Two coils of a telegraph relay slide on this piece, and its contact arch stands on top. Datum: the deck's surface midway between the coils, x across, y rearward, z up, in mm.
- Coils: 38.1 diameter, axes along y at x = ±24.5, z = 27. They slide 2.5 and must not tip or turn about the middle. Stray flux crosses between them.
- Deck: M4 screws from below at x = ±13.5, entering 6.4; 2 mm dowels at x = ±7.8, entering 2.5.
- Top, z = 38.5: an insulating washer with a sleeve, 7.9 diameter and 8 long, on the centre line. A live 5.9 mm stem runs down inside it to a screw from below. Two 2 mm dowels enter 4 deep at (4.8, −3.6) and (−4.8, 3.6).
- A bracket stands 9.2 ahead of the centre.
- Load: 50 N sideways at z = 76.
- 1,000 a year.

Stray flux rules out iron here, since it would short the magnet. C360 brass bar mills cleanly and holds fine threads, so I profile the stand from flat bar, drill it in a jig and black it.

Its flanks are hollowed to a radius of 19.15 mm, 0.1 mm over the coils'. Gripped from both sides of the waist, the pair can slide but not turn. The foot spreads to 42 mm for its screws, and the top widens again to 13.5 mm under the washer.

An 8 mm bore runs the full height. It takes the sleeve at the top and leaves about 1 mm of air round the live stem below.

At coil height the waist is only 10.7 mm wide, with 1.35 mm of brass beside the bore. A thickness of 12.5 mm along the coils makes up for that: 50 N × 49 mm over a section modulus of 201 mm³ is 12 MPa.

The model, in CadQuery:

```python
"""Magnet stand. Origin in the middle of its foot, on the deck: x across, y up, z forward (the brief's z is y here, and its y is -z)."""

from math import cos, radians, sin
import cadquery as cq

FIX_THREAD = 4
FIX_TAP_DEPTH = 7.5
DOWEL_D = 2
DOWEL_DEPTH = 2.5
DOWEL_GRIP = 0.02
AXIS_H = 27
COIL_X = 24.5
COIL_D = 38.1
STAND_Y, STAND_W, STAND_T, STAND_H, STAND_TOP, STAND_FIX, STAND_DOWEL, SLIDE_PLAY = 4, 42, 12.5, 38.5, 13.5, 13.5, 7.8, 0.1
SLEEVE_D = 8
SIDE_SCREW_ANGLE = 53
KEY_PIN_R, KEY_PIN_DEPTH = 6, 4                     # two dowels, which end short of the arch's live foot above, key the insulating washer to the stand


def along(place, reach):
    """The point that lies so far from x, y along a heading."""
    x, y, heading = place
    return x + reach * cos(radians(heading)), y + reach * sin(radians(heading))


STAND_SCREWS = [(x, STAND_Y) for x in (-STAND_FIX, STAND_FIX)]
KEY_PINS = [along((0, 0, SIDE_SCREW_ANGLE + side), KEY_PIN_R) for side in (-90, 90)]


def bores(places, d, start, end):
    return (
        cq.Workplane("ZX", origin=(0, start, 0))
        .pushPoints(places)
        .circle(d / 2)
        .extrude(end - start)
    )


coils = (
    cq.Workplane("XY")
    .pushPoints([(-COIL_X, AXIS_H), (COIL_X, AXIS_H)])
    .circle(COIL_D / 2 + SLIDE_PLAY)
    .extrude(STAND_T, both=True)
)

stand = (
    cq.Workplane("XY")
    .box(STAND_W, AXIS_H, STAND_T, centered=(True, False, True))
    .union(cq.Workplane("XY").box(STAND_TOP, STAND_H, STAND_T, centered=(True, False, True)))
    .cut(coils)
    .cut(bores([(0, 0)], SLEEVE_D, 0, STAND_H))
    .cut(bores([(0, x) for x, _ in STAND_SCREWS], FIX_THREAD, 0, FIX_TAP_DEPTH))
    .cut(bores([(0, x) for x in (-STAND_DOWEL, STAND_DOWEL)], DOWEL_D - DOWEL_GRIP, 0, DOWEL_DEPTH))
    .cut(bores([(-y, x) for x, y in KEY_PINS], DOWEL_D - DOWEL_GRIP, STAND_H - KEY_PIN_DEPTH, STAND_H))
)

result = stand
```
